We need the upright rail beside the ring finger of a wearable wooden hand. It holds one end of that finger's fixed pins and carries the rocker pins behind them. All places are counted from the knuckle pin, back toward the wearer.

- Fixed 2 mm pins: at 0; 14 back; and 26 back, 2 below. The second takes up to 44 N, shared with a plate on the finger's other side.
- Rocker pins, 2 mm, about 8 N each: 115.7, 124.7, 156.7 and 164.7 back, all 13 below.
- Knuckle plate: 4 mm thick, top face 5 below, ending 96.7 back. It has openings of 6.9 × 4 mm, centred 30, 65.7 and 88.7 back.
- A cross plate's top lies 17 below, from 93 to 109 back.
- From 20 back, a moving link passes overhead. Its underside falls from 5.8 above the knuckle pin there to 2.2 above it at the link's rear end.

No glue. One per hand, 5,000 a year.

Finger pins and rocker pins could sit in two separate pieces, but then every joint between them would add to the error in the finger's stroke. I make one rail about 180 mm long, laser cut from 4 mm birch plywood, with all seven pin holes drilled in one jig at 1.9 mm so that they grip.

The front part stands on the knuckle plate. Three 7 mm tabs press into its openings, 0.1 mm tight. Round the knuckle pin the nose has a 5 mm radius. Behind 20 mm the top steps down to 1 mm above the pin, which leaves about 1 mm or more under the moving link.

Just behind the plate the rail drops to 17 mm below the pin, where it sits on the cross plate, and runs on 8 to 9 mm deep past the rocker pins to a round end of 4 mm radius. At the loaded pin even half of the 44 N, on 2 × 4 mm of wood, would be only 2.8 MPa.

CAD program (CadQuery, mm):

```python
"""Nose rail. The rail between ring and little finger, which runs on over the knuckle plate as the ring finger's nose.

It is drawn flat, with X toward the wearer and Y up. The origin is that of the whole hand; the knuckle pin lies at (-287.7, 29).
"""

from math import asin, atan2, cos, hypot, pi, radians, sin
import cadquery as cq

PLY = 4
PLAY = 0.1  # between neighbouring layers
LAYER = PLY + PLAY
TIGHT = 1.9  # hole that grips a toothpick; drilled in a jig, as the laser pierces nothing under 0.7 x the thickness
LEAD_IN = 0.5  # chamfer on tabs
DECK = 21
BAY = 5 * LAYER  # from rail to rail
RAIL_LOW, PIVOT_Z = 12, 16
OUTER_PIVOTS, INNER_PIVOTS = (-123, -163), (-131, -172)  # rear and front rocker
INNER_RAIL_END = -117
KNUCKLE_TOP = 24
KNUCKLE_REAR = -191
KNUCKLE_UNDER = KNUCKLE_TOP - PLY
NOSE_RAIL_TABS = (-199, -222)
KNUCKLE_Z = 29
ROOT = (14, 0)  # pivot of the straight link
WRIST = (-1.5, 16.5)
NOSE_R = 5
NOSE_STEP = 20
NOSE_TOP = 1
NOSE_TAB = 7
NOSE_TABS = (30, 46)
NOSE_PIN = (26, -2)  # ties nose plates, knuckle stop and band anchor together
FRONT_LEAN = 30
FRONT_DRIVE = 22
SHORT_LINK = 106
RING_FORK_PLAY = (1.9, 0.5)
LINK_INSET = -1.4  # of the ring finger's link from the middle of its bay

# The ring finger's link runs askew from its rocker to the knuckle
drive_x = BAY / 2 - LINK_INSET
drive_y = INNER_PIVOTS[1] - FRONT_DRIVE * sin(radians(FRONT_LEAN))
shift = RING_FORK_PLAY[0]
link_yaw = asin((BAY - LAYER + shift - drive_x) / SHORT_LINK)
NOSE_RAIL_Y = drive_y - SHORT_LINK * cos(link_yaw) - (LAYER + shift) * sin(link_yaw) - WRIST[0]

y, z = NOSE_RAIL_Y, KNUCKLE_Z
rear = KNUCKLE_REAR + PLAY
deck_end = (-168, DECK)
nose_foot = (-183, z + NOSE_TOP)
nose_step = (y + NOSE_STEP, z + NOSE_R)

# The deck line leaves the round rear end as a tangent
end_r = PIVOT_Z - RAIL_LOW
dx, dy = deck_end[0] - INNER_RAIL_END, deck_end[1] - PIVOT_Z
end_angle = atan2(dy, dx) + asin(end_r / hypot(dx, dy)) - pi / 2
end_top = (INNER_RAIL_END + end_r * cos(end_angle), PIVOT_Z + end_r * sin(end_angle))

rail = (
    cq.Workplane("XY")
    .moveTo(y, z + NOSE_R)
    .threePointArc((y - NOSE_R, z), (y, z - NOSE_R))
    .lineTo(rear, KNUCKLE_TOP)
    .lineTo(rear, RAIL_LOW)
    .lineTo(INNER_RAIL_END, RAIL_LOW)
    .threePointArc((INNER_RAIL_END + end_r, PIVOT_Z), end_top)
    .lineTo(*deck_end)
    .lineTo(*nose_foot)
    .lineTo(y + NOSE_STEP + 3, z + NOSE_TOP)
    .lineTo(*nose_step)
    .close()
    .extrude(PLY)
)
for corner, radius in (((rear, RAIL_LOW), 3), (deck_end, 8), (nose_foot, 10), (nose_step, 2)):
    rail = rail.edges(cq.selectors.NearestToPointSelector((*corner, PLY / 2))).fillet(radius)

# Chamfered tabs, rooted a little way into the rail
tab_height = KNUCKLE_TOP + LEAD_IN - KNUCKLE_UNDER
tabs = (
    cq.Workplane("XY")
    .pushPoints([(x, KNUCKLE_UNDER + tab_height / 2) for x in (y + NOSE_TABS[0], *NOSE_RAIL_TABS)])
    .rect(NOSE_TAB, tab_height)
    .extrude(PLY)
    .edges("|Z and <Y")
    .chamfer(LEAD_IN)
)

holes = (
    cq.Workplane("XY")
    .pushPoints([(y, z), (y + ROOT[0], z + ROOT[1]), (y + NOSE_PIN[0], z + NOSE_PIN[1])])
    .circle(TIGHT / 2)
    .pushPoints([(at, PIVOT_Z) for at in OUTER_PIVOTS + INNER_PIVOTS])
    .circle(TIGHT / 2)
    .extrude(PLY)
)

result = rail.union(tabs).cut(holes)
```
